A diaphragm valve's bonnet clamps the rubber's rim, guides the compressor and carries the stem. Datum: its clamping face, z up.

- Body: flat land at -4.5, which must fix the rubber's squeeze whatever the bolt torque. Outline 53 x 58, ends 46 wide, corners R20 and R7; four M5 bolts on 35 x 44, through 9 mm holes in the rubber.
- Rubber: 38 mm free opening; its back lifts 9 mm and needs support.
- Compressor: four wings, 29.8 x 35.8 overall, flanks R27.6 centred at (±29.5, ±25.5); wing tops at 6.5 shut, 15.5 open.
- Brass stem: Tr14x3; its 18 mm collar must stop at 28.
- Wheel: hub must stop at 49.2; skirt bore 27, down to 39.2.
- Loads: 2.1 kN from pressure, 3 kN at the stops.
- Leakage past the rubber must show outside.
- Catalogue taps only; 3,000 a year.

The compressor's wings need channels, so the bonnet is a four-ribbed tower, 35 x 41 mm, with 2 mm walls that follow the same hollow flanks. Investment casting in 304 makes this in one piece, and everything inside opens downward for the die. The wings have 0.6 mm of play.

The guide flares into a cone at 22°, rounded R3, on which the lifted rubber rests.

Four posts, 8.5 mm in diameter and 4.5 mm high, stand round the bolt holes. They land on the body, so tightening further does not crush the rubber. The flange is 5 mm thick.

The neck is 19.5 mm outside, which leaves 2.5 mm round the thread's 14.5 mm root and 3.75 mm to the wheel's skirt. Its top at 49.2 stops the hub and the roof at 28 stops the collar. A long catalogue tap can run right through, because the underside is open.

A 2 mm weep hole at 17 lies just above the wings when they are fully up, so they never cover it.

The model, in CadQuery:

```python
"""Bonnet."""

import math
import cadquery as cq

FLANGE_X, FLANGE_Y = 53, 58
FLANGE_END, FLANGE_SIDE = 46, 30  # straight lengths before rounding
FLANGE_CORNER_R, FLANGE_SIDE_R, CAST_R = 7, 20, 0.8
BOLT_X, BOLT_Y, BOLT_HOLE_D = 35, 44, 5.5
BOLTS = [(i * BOLT_X / 2, j * BOLT_Y / 2) for i, j in ((1, 1), (-1, 1), (-1, -1), (1, -1))]
SEAT_R = 36
SEAT_DEPTH = 5.5
BOWL_R = math.sqrt(SEAT_R**2 - (SEAT_R - SEAT_DEPTH) ** 2)
DIAPHRAGM_T = 4.5  # as clamped
BONNET_FLANGE_T = 5
TOWER_X, TOWER_Y = 35, 41
FLANK_R, FLANK_X, FLANK_Y = 25, 59, 51  # hollow flanks, and the spacing of their centres
SHOULDER_D, SHOULDER_H, SHOULDER_ANGLE = 22, 30.5, 40
NECK_D, STEP_H = 19.5, 1
TOWER_R = 1.2  # corners and roots of the ribs
NECK_TOP, ROOF_H, MOUTH_CHAMFER = 49.2, 28, 0.5
BONNET_WALL, RELIEF_ANGLE, RELIEF_R = 2, 22, 3
POST_D = 8.5  # four posts stand on the body's land and set the rim's squeeze
WEEP_D, WEEP_H = 2, 17
STEM_D = 14


def tan(degrees):
    return math.tan(math.radians(degrees))


def flange_outline():
    right = [(FLANGE_END / 2, -FLANGE_Y / 2), (FLANGE_X / 2, -FLANGE_SIDE / 2),
             (FLANGE_X / 2, FLANGE_SIDE / 2), (FLANGE_END / 2, FLANGE_Y / 2)]
    points = right + [(-x, -y) for x, y in right]
    return (
        cq.Sketch()
        .polygon(points + points[:1])
        .vertices(">Y or <Y").fillet(FLANGE_CORNER_R)
        .reset()
        .vertices(">X or <X").fillet(FLANGE_SIDE_R)
        .reset()
    )


def tower_outline(inset=0):
    """The four-ribbed section of the bonnet, of the room in it, and of the compressor."""
    return (
        cq.Sketch()
        .rect(TOWER_X - 2 * inset, TOWER_Y - 2 * inset)
        .rarray(FLANK_X, FLANK_Y, 2, 2)
        .circle(FLANK_R + inset, mode="s")
        .reset()
        .vertices().fillet(TOWER_R)
        .reset()
    )


def tower(inset, top):
    """The ribbed tower under its conical shoulder, or with an inset the room in it."""
    apex = SHOULDER_H + SHOULDER_D / 2 * tan(SHOULDER_ANGLE) - inset / math.cos(math.radians(SHOULDER_ANGLE))
    part = (
        cq.Workplane()
        .placeSketch(tower_outline(inset))
        .extrude(top)
        .intersect(cq.Workplane(obj=cq.Solid.makeCone(apex / tan(SHOULDER_ANGLE), 0, apex)))
    )
    edges = part.faces("%CONE").edges("not %LINE")
    if not inset:
        edges = edges.filter(lambda e: e.BoundingBox().zmax < top - 1)
    return edges.fillet(CAST_R)


def bonnet_room():
    """The compressor's guide flares into a cone that backs the lifted diaphragm."""
    reach = FLANGE_X / 2
    height = reach * tan(RELIEF_ANGLE)
    apex = BOWL_R * tan(RELIEF_ANGLE)
    flare = cq.Solid.makeCone(reach, 0, height, pnt=cq.Vector(0, 0, apex - height))
    return (
        cq.Workplane(obj=flare)
        .union(tower(BONNET_WALL, ROOF_H))
        # the loop where the tower's walls meet the cone
        .edges(cq.selectors.BoxSelector((-reach, -reach, 0), (reach, reach, apex / 2)))
        .fillet(RELIEF_R)
    )


def bonnet_casting():
    flange = cq.Workplane().placeSketch(flange_outline()).extrude(BONNET_FLANGE_T)
    casting = tower(0, SHOULDER_H).union(flange)
    deck = casting.faces("|Z").faces(">Z[-2]").val()
    casting = casting.newObject(deck.innerWires()[0].Edges()).fillet(TOWER_R)
    deck = casting.faces("|Z").faces(">Z[-2]").val()
    casting = casting.newObject(deck.outerWire().Edges()).fillet(CAST_R)

    shoulder = cq.Workplane(origin=(0, 0, SHOULDER_H))
    return (
        casting
        .union(shoulder.circle(SHOULDER_D / 2).extrude(STEP_H))
        .union(shoulder.circle(NECK_D / 2).extrude(NECK_TOP - SHOULDER_H))
        .faces("|Z").faces(">Z[-2]").edges().fillet(STEP_H / 2)
        .cut(bonnet_room())
    )


posts = cq.Workplane().pushPoints(BOLTS).circle(POST_D / 2).extrude(-DIAPHRAGM_T)
bolt_holes = (
    cq.Workplane(origin=(0, 0, -DIAPHRAGM_T - 1))
    .pushPoints(BOLTS)
    .circle(BOLT_HOLE_D / 2)
    .extrude(DIAPHRAGM_T + BONNET_FLANGE_T + 2)
)
weep = cq.Workplane("XZ", origin=(0, 0, WEEP_H)).circle(WEEP_D / 2).extrude(TOWER_Y)
stem_hole = cq.Workplane(origin=(0, 0, ROOF_H - 1)).circle(STEM_D / 2).extrude(NECK_TOP - ROOF_H + 2)

result = (
    bonnet_casting()
    .cut(stem_hole)
    # both mouths of the stem's hole
    .edges("%CIRCLE")
    .filter(lambda e: e.Center().z > ROOF_H - 1 and math.isclose(e.radius(), STEM_D / 2, abs_tol=1e-5))
    .chamfer(MOUTH_CHAMFER)
    .union(posts)
    .cut(bolt_holes)
    .cut(weep)
)
```
